Two equal reductions of 2:1 follow each other in the thumb drive of a prosthetic hand. Each has one of these small gears driving a brass wheel.

- The wheel has 24 teeth of module 0.3, 20° pressure angle and a profile shift of -0.3.
- Centre distance 5.45 mm.
- The shaft is 2 mm in diameter with a flat 0.7 mm from its axis.
- Each stage has 2 mm of length, including its clearance.
- Torque up to 5.4 mN m, both ways, at motor speed in the first stage.
- In the first stage the shaft belongs to a delicate motor: no pressing or hammering.
- Greased and enclosed.
- 400 a year.

A 2:1 ratio against 24 teeth means 12 teeth, and so few would normally be undercut at the root. A profile shift of +0.3 just avoids that and matches the wheel's -0.3. It also lifts the root circle to 3.03 mm, which leaves 0.5 mm of metal round the bore.

The gear is 1.8 mm wide, with 0.2 mm left to its neighbour. The greatest torque puts 5.4 / 1.8 = 3 N on a tooth, so strength is no issue. Stainless steel 303 is chosen because it machines well and pairs with brass without galling.

The bore is 2.04 mm with its flat at 0.72 mm. The gear slides on by hand and is held by retaining compound, so the motor's bearings feel no force.

Blanks are turned from bar and broached, then the teeth are hobbed, which gives the shifted profile with a standard cutter.

The part in CadQuery (millimetres):

```python
"""Transfer pinion."""

import math
import cadquery as cq


def polar(radius, degrees):
    return radius * math.cos(math.radians(degrees)), radius * math.sin(math.radians(degrees))


SHAFT_D, SHAFT_FLAT = 2, 0.7
D_BORE = (SHAFT_D + 0.04, SHAFT_FLAT + 0.02)  # with room for retaining compound
SPUR_MODULE = 0.3
PINION_TEETH = 12
SPUR_WIDE = 1.8
PINION_SHIFT, SPUR_BACKLASH = 0.3, 0.02


def flatted(d, flat, plane):
    """A shaft's section with one flat, that far from its axis."""
    half = math.sqrt((d / 2) ** 2 - flat**2)
    return cq.Workplane(plane).moveTo(flat, half).threePointArc((-d / 2, 0), (flat, -half)).close()


def flank(module, teeth, backlash, shift=0.0):
    """An involute flank of 20 degrees as (radius, half the tooth's angle), from root to tip."""
    pitch = module * teeth / 2
    base, root, tip = pitch * math.cos(math.radians(20)), pitch - (1.25 - shift) * module, pitch + (1 + shift) * module
    thick = module * (math.pi / 2 + 2 * shift * math.tan(math.radians(20))) - backlash
    unwound = lambda r: math.tan(a := math.acos(min(base / r, 1))) - a
    low = max(base, root)
    radii = [root] * (root < base) + [low, (low + tip) / 2, tip]
    return [(r, math.degrees(thick / 2 / pitch + unwound(pitch) - unwound(r))) for r in radii]


def toothed(side, teeth, plane="XY"):
    """A gear's section from one flank, with a tooth on +x."""
    sketch = cq.Workplane(plane)
    for k in range(teeth):
        up, down = ([polar(r, 360 * k / teeth + way * a) for r, a in side] for way in (-1, 1))
        sketch = sketch.lineTo(*up[0]) if k else sketch.moveTo(*up[0])
        if len(side) > 3:
            sketch = sketch.lineTo(*up[1])
        sketch = sketch.threePointArc(*up[-2:]).lineTo(*down[-1]).threePointArc(down[-2], down[-3])
        if len(side) > 3:
            sketch = sketch.lineTo(*down[0])
    return sketch.close()


teeth = PINION_TEETH
shift = PINION_SHIFT

pinion = toothed(flank(SPUR_MODULE, teeth, SPUR_BACKLASH, shift), teeth).extrude(SPUR_WIDE)
result = pinion.cut(flatted(*D_BORE, "XY").extrude(SPUR_WIDE))
```
